A steered drive unit hangs in a carrier's frame and moves up and down on four guide shafts. This part ties its guides and springs to the frame. All sizes are from the steering axis.

- Two frame members face each other at x ±275, and the part is welded between them.
- The unit sweeps a 511 mm circle at this level and must pass freely.
- Four guide sleeves, 75 mm outside, stand upright at (±228, ±210) and are welded in.
- Four M12 spring bolts pass at (±158, ±245). Each spring pushes up on the underside with up to 1.2 kN.
- Traction pulls with 3.2 kN at the floor, 290 mm below.
- Cables run past, so keep within y ±285.
- Fitters reach in here, so no sharp outer edges.
- Yearly need: 120.

Everything sits round one large hole, so a flat laser-cut plate does the job: S355, 550 × 560 × 12 mm. The hole is 520 mm, which leaves 4.5 mm round the swinging unit.

The sleeves stand in the corners, and that helps. Their holes come within about 9 mm of the edges welded to the frame, so the traction moment goes from sleeve to frame over a very short piece of plate. The narrow strips beside the hole, 20 mm at the free sides, only tie the corners together.

Sleeve holes are 75.3 mm, for an easy fit before welding. Between the big hole and each sleeve hole 12 mm remains, as much as the plate is thick. The bolts get 13.5 mm clearance holes. The outer edges are broken by 0.3 mm on both faces.

The model, in build123d:

```python
"""Well plate. Carries a drive unit's guides and springs round the well that it swings in."""

import math
from build123d import *

EDGE_BREAK = 0.3  # on the cut edges that a hand meets, brushed on the flat blank
BEAM_WIDTH = 100
CROSS_X = 430
WEB_X = 1030
WELL_D = 520
WELL_HALF = 280
WELL_SHEET = 12
WELD_GAP = 0.3
WELL_FROM = CROSS_X + BEAM_WIDTH / 2
DRIVE_X = (WELL_FROM + WEB_X) / 2
SHAFT_AT = (228, 210)
SPRING_AT = (158, 245)
SHAFT_SLEEVE_D = 75
METRIC = {3: (5.5, 3, 2.5, 3.4, 0.5), 4: (7, 4, 3, 4.5, 0.7), 5: (8.5, 5, 4, 5.5, 0.8), 6: (10, 6, 5, 6.6, 1), 8: (13, 8, 6, 9, 1.25), 10: (16, 10, 8, 11, 1.5), 12: (18, 12, 10, 13.5, 1.75), 16: (24, 16, 14, 18.5, 2), 20: (30, 20, 17, 22, 2.5)}
CLEAR = {d: row[3] for d, row in METRIC.items()}
CUT = Mode.SUBTRACT


def corners(x, y):
    return [(x, y), (-x, y), (-x, -y), (x, -y)]


def both(half):
    return -half, half


def block(x, y, z, mode=Mode.ADD):
    """A box between two x, two y and two z."""
    with Locations((sum(x) / 2, sum(y) / 2, sum(z) / 2)):
        Box(abs(x[1] - x[0]), abs(y[1] - y[0]), abs(z[1] - z[0]), mode=mode)


def rounds(d, span, at=((0, 0),), on=Plane.XY, mode=Mode.ADD):
    """Cylinders square to a plane, between two heights above it."""
    with Locations(*[on.location * Pos(u, v, sum(span) / 2) for u, v in at]):
        Cylinder(d / 2, abs(span[1] - span[0]), mode=mode)


def holes(d, span, at=((0, 0),), on=Plane.XY):
    rounds(d, span, at, on, CUT)


def break_edges(sheet, over=0):
    """Chamfers both sides of a sheet's cut faces, which are those as wide as it is thick, where they are over a length."""
    across = lambda edge: math.isclose(edge.length, sheet, abs_tol=0.001)
    cuts = [face for face in faces() if any(map(across, face.edges())) and face.area > over * sheet]
    chamfer([edge for face in cuts for edge in face.edges() if not across(edge)], EDGE_BREAK)


span = (0, WELL_SHEET)
with BuildPart() as plate:
    block(both(WEB_X - DRIVE_X), both(WELL_HALF), span)
    break_edges(WELL_SHEET)
    holes(WELL_D, span)
    holes(SHAFT_SLEEVE_D + WELD_GAP, span, corners(*SHAFT_AT))
    holes(CLEAR[12], span, corners(*SPRING_AT))

result = plate.part
```
